Background: the roof of a racing quadcopter's electronics cage, 300 a year, which takes the blow when the craft lands upside down.

Requirements, from the plate's middle, x forward:
- It lies on four 5 mm round spacers at (±24.5, ±14). M3 screws enter from above through 7.5 mm washers.
- A cap is clamped on the front by the same screws. It passes 50 N down at x = 6.8, y = 0.
- A camera below, with its axis at x = 30.5, looks forward and up past the nose. The nose should guard both its sides to about x = 39.
- An aerial stem, 4 mm thick and leaning 20° aft, passes at about x = −29.5.
- Radio units hang underneath on 2.5 mm ties.
- Propellers of 64.75 mm radius turn at this height about (±74.8, ±66.9) and lean 1.7 mm closer at full thrust.
- Carbon- and glass-fibre sheet can't be cut in this shop. Mass under 6 g.

An upside-down landing sets the thickness. The plate spans 49 mm between spacers, so 50 N at x = 6.8 gives 565 N mm. Beside the tie slots about 17 mm of width is left, and at 2 mm thick that means 50 MPa, half of what phenolic laminate stands. This holds for a steady push; a real drop can still break it.

Ears of 4.4 mm radius carry the washers with 0.65 mm to spare. The nose splits into two spikes that run to x = 39.5 beside the camera, with a notch between them for its upward view. The spike tips are 3.1 mm from the propellers at rest and about 1.4 mm at full thrust, so they can't be wider.

A notch of 4 mm radius in the tail lets the aerial through. Eight chevron slots, 2.8 mm wide, take the ties. Everything is routed from one side, with lead-ins on the face that the screws enter.

CAD program (build123d, mm):

```python
"""Top plate."""

import math
from build123d import *

STANDOFF_X, STANDOFF_Y = 24.5, 14
M3_HOLE = 3.2
LEAD_IN = 0.3  # at the mouths that the screws enter
PLATE_T = 2
EAR_R = 4.4  # round each standoff
TOP_WAIST = 11.6
SPIKE_X, SPIKE_Y, SPIKE_LAND = 39.5, 8.6, 0.8
SPIKE_FLANK_ANGLE = 36  # where the flank leaves the front ear
TOP_NOTCH = [(24, 0), (27, 4.9)]  # root and shoulder of the notch between the spikes
TAIL_X, TAIL_LAND = -31.2, 0.5
TAIL_NOTCH_X, TAIL_NOTCH_R = -29.4, 4
TAIL_FLANK_ANGLE = 178  # where the tail leaves the rear ear
SLOT_W, SLOT_R, SLOT_ANGLE = 2.8, 1.1, 40  # cable tie slots, in chevrons
SHORT_SLOT, LONG_SLOT = 7.8, 9.4
SLOTS = [(-16.3, 5.6, SHORT_SLOT), (-7.4, 3.7, SHORT_SLOT), (-2.2, 4.9, LONG_SLOT), (4.6, 4.9, LONG_SLOT)]
STANDOFFS = [(sx * STANDOFF_X, sy * STANDOFF_Y) for sx in (1, -1) for sy in (1, -1)]
TIE_SLOTS = [(x, side * y, -side * SLOT_ANGLE, length) for side in (1, -1) for x, y, length in SLOTS]


def at_height(points, z):
    return [(x, y, z) for x, y in points]


def ear_point(x, angle):
    """A point on the ear round the left standoff at x."""
    return Vector(x, STANDOFF_Y) + Vector(EAR_R, 0).rotate(Axis.Z, angle)


def ear_way(angle):
    """The ear's direction there, anticlockwise."""
    return Vector(0, 1).rotate(Axis.Z, angle)


def ear_arc(x, start, end):
    return CenterArc((x, STANDOFF_Y), EAR_R, start, end - start)


def hollow_angle(along, inset):
    """Angle off square at which a hollow edge meets two ears, 2 x along apart, if its middle lies inset inside their centres."""
    radius = (along**2 + inset**2 - EAR_R**2) / (2 * (EAR_R + inset))
    return math.degrees(math.atan2(along, radius - inset))


def nose_line(notch):
    """Left half of the nose: notch, spike and flank, as far as the front ear."""
    root, shoulder = notch
    inner, outer = (SPIKE_X, SPIKE_Y - SPIKE_LAND / 2), (SPIKE_X, SPIKE_Y + SPIKE_LAND / 2)
    with BuildLine() as nose:
        throat = TangentArc(root, shoulder, tangent=(0, 1))
        TangentArc(shoulder, inner, tangent=throat % 1)
        Line(inner, outer)
        TangentArc(ear_point(STANDOFF_X, SPIKE_FLANK_ANGLE), outer, tangent=-ear_way(SPIKE_FLANK_ANGLE))
    return nose.line


def side_line(waist, front_angle, rear_angle):
    """Left side of a plate: front ear, hollow waist and rear ear."""
    lean = hollow_angle(STANDOFF_X, STANDOFF_Y - waist)
    with BuildLine() as side:
        front = ear_arc(STANDOFF_X, front_angle, 90 + lean)
        rear = ear_arc(-STANDOFF_X, 90 - lean, rear_angle)
        ThreePointArc(front @ 1, (0, waist), rear @ 0)
    return side.line


def body_plate(waist, notch):
    """The plate's face without its screw holes: spiked nose, scalloped tail and tie slots."""
    outer, inner = (TAIL_X, TAIL_NOTCH_R + TAIL_LAND), (TAIL_X, TAIL_NOTCH_R)
    with BuildSketch() as plate:
        with BuildLine():
            add(nose_line(notch))
            add(side_line(waist, SPIKE_FLANK_ANGLE, TAIL_FLANK_ANGLE))
            TangentArc(ear_point(-STANDOFF_X, TAIL_FLANK_ANGLE), outer, tangent=ear_way(TAIL_FLANK_ANGLE))
            Polyline(outer, inner, (TAIL_NOTCH_X, TAIL_NOTCH_R))
            CenterArc((TAIL_NOTCH_X, 0), TAIL_NOTCH_R, 0, 90)
            mirror(about=Plane.XZ)
        make_face()
        for x, y, angle, length in TIE_SLOTS:
            with Locations((x, y)):
                RectangleRounded(length, SLOT_W, SLOT_R, rotation=angle, mode=Mode.SUBTRACT)
    return plate.sketch


with BuildPart() as plate:
    extrude(body_plate(TOP_WAIST, TOP_NOTCH), amount=PLATE_T, dir=(0, 0, 1))
    with Locations(*at_height(STANDOFFS, PLATE_T)):
        CounterSinkHole(M3_HOLE / 2, M3_HOLE / 2 + LEAD_IN, counter_sink_angle=90)

result = plate.part
```
